- The outermost rib of a flooded underwater wing. It shapes the tip, ties the wing half to its spar and carries an end plate. Two a year.
- Datum: the spar's axis, aft and up positive.
- Spar: round, 80 mm across. The finished wing half slides onto it from its end. One M8 thread in the spar's top takes a screw through the upper skin.
- Skins: 2 mm thick with 0.1 mm of bond. Their outside is a nose of 63 mm radius about (−107, 6). From there an upper arc of 2,364 mm radius and a lower one of 1,206 mm run to a 5 mm trailing edge at (515, 5).
- The nose shell has three M4 screws, which point at the nose's centre from 62° and 4° above dead ahead and from 54° below it. Each skin has two, square to it, whose axes cross the spar's level at −85 and 390. On the skins' outside they lie at −87 and 396 above, and at −94 and 399 below.
- End plate: M6 screws at (−65, 10), (70, −25), (335, 20) and (335, −8).
- Its share of the wing's force is about 0.8 kN.

The forces are small; the screws decide the thickness. Most of them enter through the rib's edge, and the largest is the M8 that ties the wing half to the spar. In 20 mm plate its 9 mm hole leaves 5.5 mm on each side.

The outline is the wing's section drawn in by 2.1 mm for skin and bond. It ends 440 mm aft of the spar, beyond the last skin screws, and the skins form the thin tail by themselves, with a slit of about 1 mm left open between them at the trailing edge. The spar's bore is 80.8 mm, so the finished wing half slides on without binding.

Seven M4 threads are tapped into the edge, three round the nose and two under each skin. The four M6 threads for the end plate go right through. The face has no lightening windows.

6061-T6 holds these threads well. The rib is cut from plate, drilled and tapped in a jig, then black anodised against the sea.

CAD program (FreeCAD, mm):

```python
"""Tip rib."""

import math
import FreeCAD as App
import Part
from FreeCAD import Vector

X = Vector(1, 0, 0)


def sin(a):
    return math.sin(math.radians(a))


def cos(a):
    return math.cos(math.radians(a))


def polar(r, a):
    return Vector(0, r * cos(a), r * sin(a))


PITCH = {3: 0.5, 4: 0.7, 5: 0.8, 6: 1, 8: 1.25, 10: 1.5, 12: 1.75, 14: 2, 16: 2, 20: 2.5}
TAP_DRILL = {3: 2.5, 4: 3.3, 5: 4.2, 6: 5, 8: 6.8, 10: 8.5, 12: 10.2, 16: 14, 20: 17.5}
CLEARANCE = {3: 3.4, 4: 4.5, 5: 5.5, 6: 6.6, 8: 9, 10: 11, 12: 13.5, 16: 17.5}
SPAR_D = 80
SPAR_PLAY = 0.8
SKIN_T = 2
BOND = 0.1
END_RIB_T = 20
RIB_AFT = 440
WING_NOSE, WING_NOSE_R, WING_TAIL, WING_TAIL_T = Vector(0, -107, 6), 63, Vector(0, 515, 5), 5
UPPER, LOWER = 1, -1
WING_FLARE, EDGE_SCREW_ANGLES = {UPPER: 2, LOWER: 10}, (-58, 0, 58)
EDGE_TILT = (WING_FLARE[LOWER] - WING_FLARE[UPPER]) / 2
SKIN_SCREW_Y = (-85, 390)
END_PLATE_SCREWS = [(-65, 10), (70, -25), (335, 20), (335, -8)]


def bore(mouth, along, d, depth, tap=0, thread=0):
    """A drilled hole: its mouth, its way, the drill and its full depth, then the tap."""
    start = mouth - along
    hole = Part.makeCylinder(d / 2, depth + 1, start, along)
    hole = hole.fuse(Part.makeCone(d / 2, 0, 0.3 * d, mouth + along * depth, along))
    if tap:
        hole = hole.fuse(Part.makeCylinder(tap / 2, thread + 1, start, along))
    return hole


def tapped(mouth, along, m, thread):
    return bore(mouth, along, TAP_DRILL[m], thread + 3 * PITCH[m], m, thread)


def tapped_through(mouth, along, m, wall):
    return tapped(mouth, along, m, wall + 2.5 * PITCH[m])


def clearance(mouth, along, m, wall):
    return bore(mouth, along, CLEARANCE[m], wall + 1)


def wing_arc(skin):
    """Centre, outer radius, start angle and sweep of the arc that runs from the round nose to the trailing edge."""
    start = skin * (90 + WING_FLARE[skin])
    chord = WING_TAIL + Vector(0, 0, skin * WING_TAIL_T / 2) - WING_NOSE - polar(WING_NOSE_R, start)
    half = WING_FLARE[skin] - skin * math.degrees(math.atan2(chord.z, chord.y))
    r = chord.Length / (2 * sin(half))
    return WING_NOSE + polar(WING_NOSE_R - r, start), r, start, -skin * 2 * half


def skin_seat(skin, y=0):
    """The place on a skin's outside, square over the wing's point y, and the way out."""
    centre, r = wing_arc(skin)[:2]
    out = (Vector(0, y, 0) - centre).normalize()
    return centre + out * r, out


def edge_seat(angle):
    out = polar(1, 180 - angle - EDGE_TILT)
    return WING_NOSE + out * WING_NOSE_R, out


def rib_holes(*skins):
    seats = [*[edge_seat(a) for a in EDGE_SCREW_ANGLES], *[skin_seat(skin, y) for skin in skins for y in SKIN_SCREW_Y]]
    return [tapped(p - out * (SKIN_T + BOND), -out, 4, 10) for p, out in seats]


WING_RIB_HOLES = rib_holes(UPPER, LOWER)
spar_seat, spar_out = skin_seat(UPPER)
SPAR_SCREW_HOLE = clearance(spar_seat - spar_out * (SKIN_T + BOND), -spar_out, 8, 30)
TIP_RIB_HOLES = [*WING_RIB_HOLES, SPAR_SCREW_HOLE, *[tapped_through(Vector(END_RIB_T / 2, *p), -X, 6, END_RIB_T) for p in END_PLATE_SCREWS]]


def rib_outline():
    inset = SKIN_T + BOND
    upper, lower = [[c + polar(r - inset, a + sweep * f) for f in (0, 0.5, 1)] for c, r, a, sweep in map(wing_arc, (UPPER, LOWER))]
    nose = WING_NOSE + polar(WING_NOSE_R - inset, 180)
    return Part.Face(Part.Wire([
        Part.Arc(*upper).toShape(),
        Part.LineSegment(upper[2], lower[2]).toShape(),
        Part.Arc(*reversed(lower)).toShape(),
        Part.Arc(lower[0], nose, upper[0]).toShape(),
    ]))


rib = rib_outline().translated(X * (-END_RIB_T / 2)).extrude(X * END_RIB_T)
rib = rib.common(Part.makeBox(2 * END_RIB_T, 2 * RIB_AFT, 4 * WING_NOSE_R, Vector(-END_RIB_T, -RIB_AFT, -2 * WING_NOSE_R)))
rib = rib.cut(Part.makeCylinder((SPAR_D + SPAR_PLAY) / 2, 2 * END_RIB_T, X * -END_RIB_T, X))
for hole in TIP_RIB_HOLES:
    rib = rib.cut(hole)

result = rib
Part.show(result)
```
